- Holds three fans in front of a rack unit's rear wall and keeps their exhaust from flowing back round them.
- Datum: the middle fan's axis, at mid-height, and the rear wall's inner face.
- Fans: 40 x 40 x 28 mm, 45 g, 38 mm bore, screw holes 32 mm apart in a square for 4.2 mm tapping screws.
- A film with three flaps, 43 mm apart and 128 mm wide in all, lies behind the fans under their upper screws. The flaps swing back 19 mm.
- Floor and cover: 21.07 mm below and above the axis.
- Rear wall: grille 121 mm wide, and 3.4 mm holes 73 mm left and right, 6.35 mm above and below the axis.
- A circuit board comes from the left to 72 mm from the axis, 15 mm below it, and stops 1.7 mm short of the wall. An earth stud's washer begins 81 mm to the right.
- 1,500 boxes a year.

The fans need a plate that stands off the wall, with closed sides. I fold one piece from 0.76 mm galvanised steel, turret punched. The plate stands 28.5 mm before the wall, which gives the 19 mm swing of the flaps room to spare. The sides reach from floor to cover and stand 66 mm from the middle, so the film fits between them.

Each fan blows through a 35 mm mouth. That is less than its 38 mm bore, but it leaves 3 mm of metal to the screw holes, where the full bore would leave 1.5 mm. It also gives the flaps a rim to shut on. The screw holes are 4.3 mm.

Feet 12 mm wide turn outward against the rear wall, with tapped M3 collars, so the box is fixed from outside. The left foot slips behind the circuit board with 1 mm to spare. The right one ends 3 mm before the earth washer.

CAD program (FreeCAD, mm):

```python
"""Fan box. Carries the fans, and leaves their flaps room to swing inside the rear wall.
The origin is at the middle of the rack unit's width, on its front face and its underside; y runs to the rear and z up.
The middle fan's axis is at x = 32, z = 21.825, and the rear wall's inner face at y = 429.24."""

import math

import FreeCAD as App
import Part
from FreeCAD import Vector

THIN = 0.76
COLLARS = {3: 0.9, 4: 1}  # height for each thread
HEIGHT = 43.65
MID, ROOF = HEIGHT / 2, HEIGHT - THIN
DEPTH = 430
REAR = DEPTH - THIN
SIDE_ROWS = (MID - 6.35, MID + 6.35)
FAN_HOLES = 32
FAN_CLEAR = 4.3
FAN_MOUTH = 35
FAN_PITCH = 43
FAN_X = 32
FAN_Y = 400
FANS_X, FAN_BOX_HALF, FAN_BOX_TAB = [FAN_X + k * FAN_PITCH for k in (-1, 0, 1)], 66, 12


def pm(half, middle=0):
    return middle - half, middle + half


def pegs(y, points, d, length):
    """Round pegs at each (x, z), running from y towards the front."""
    return [Part.makeCylinder(d / 2, abs(length), Vector(x, y, z), Vector(0, -length, 0)) for x, z in points]


def collar(body, y, points, t, thread=3):
    """Extruded and tapped holes."""
    height = COLLARS[thread]
    body = body.fuse(pegs(y, points, thread + t, height))
    return body.cut(pegs(y - height, points, thread, -(t + height)))


def bend(sheet, corners, radius):
    """Round the upright edges at the given corners."""
    edges = [
        e for e in sheet.Edges
        if any(math.hypot(e.CenterOfMass.x - x, e.CenterOfMass.y - y) < 0.01 for x, y in corners)
    ]
    return sheet.makeFillet(radius, edges)


def folded(t, span, outline, outer, inner):
    """Sheet with the given outline, bent at its corners, running up over the span."""
    points = [Vector(x, y, min(span)) for x, y in outline]
    face = Part.Face(Part.makePolygon(points + points[:1]))
    sheet = face.extrude(Vector(0, 0, abs(span[1] - span[0])))
    return bend(bend(sheet, outer, 2 * t), inner, t)


FAN_SCREWS = [(x + a, z) for x in FANS_X for a in pm(FAN_HOLES / 2) for z in pm(FAN_HOLES / 2, MID)]
FAN_BOX_SCREWS = [(x, z) for x in pm(FAN_BOX_HALF + FAN_BOX_TAB / 2 + 1, FAN_X) for z in SIDE_ROWS]

left, right = pm(FAN_BOX_HALF, FAN_X)
front, foot = [(left, FAN_Y), (right, FAN_Y)], REAR - THIN
seat = [(right - THIN, FAN_Y + THIN), (left + THIN, FAN_Y + THIN)]

box = folded(
    THIN,
    (THIN, ROOF),
    [
        (left - FAN_BOX_TAB, foot), (left, foot), *front, (right, foot), (right + FAN_BOX_TAB, foot),
        (right + FAN_BOX_TAB, REAR), (right - THIN, REAR), *seat, (left + THIN, REAR), (left - FAN_BOX_TAB, REAR),
    ],
    outer=[*front, (left + THIN, REAR), (right - THIN, REAR)],
    inner=[*seat, (left, foot), (right, foot)],
)

# The tabs are lower than the walls, which end 2 short of the rear
tab_bottom, tab_top = pm(MID - 4, MID)
for bottom, top in ((THIN, tab_bottom), (tab_top, ROOF)):
    box = box.cut(
        Part.makeBox(
            right - left + 2 * FAN_BOX_TAB, 2, top - bottom,
            Vector(left - FAN_BOX_TAB, REAR - 2, bottom),
        )
    )

box = collar(box, foot, FAN_BOX_SCREWS, THIN)
box = box.cut(pegs(FAN_Y, [(x, MID) for x in FANS_X], FAN_MOUTH, -THIN))
box = box.cut(pegs(FAN_Y, FAN_SCREWS, FAN_CLEAR, -THIN))  # fan 40 seat

result = box
Part.show(result)
```
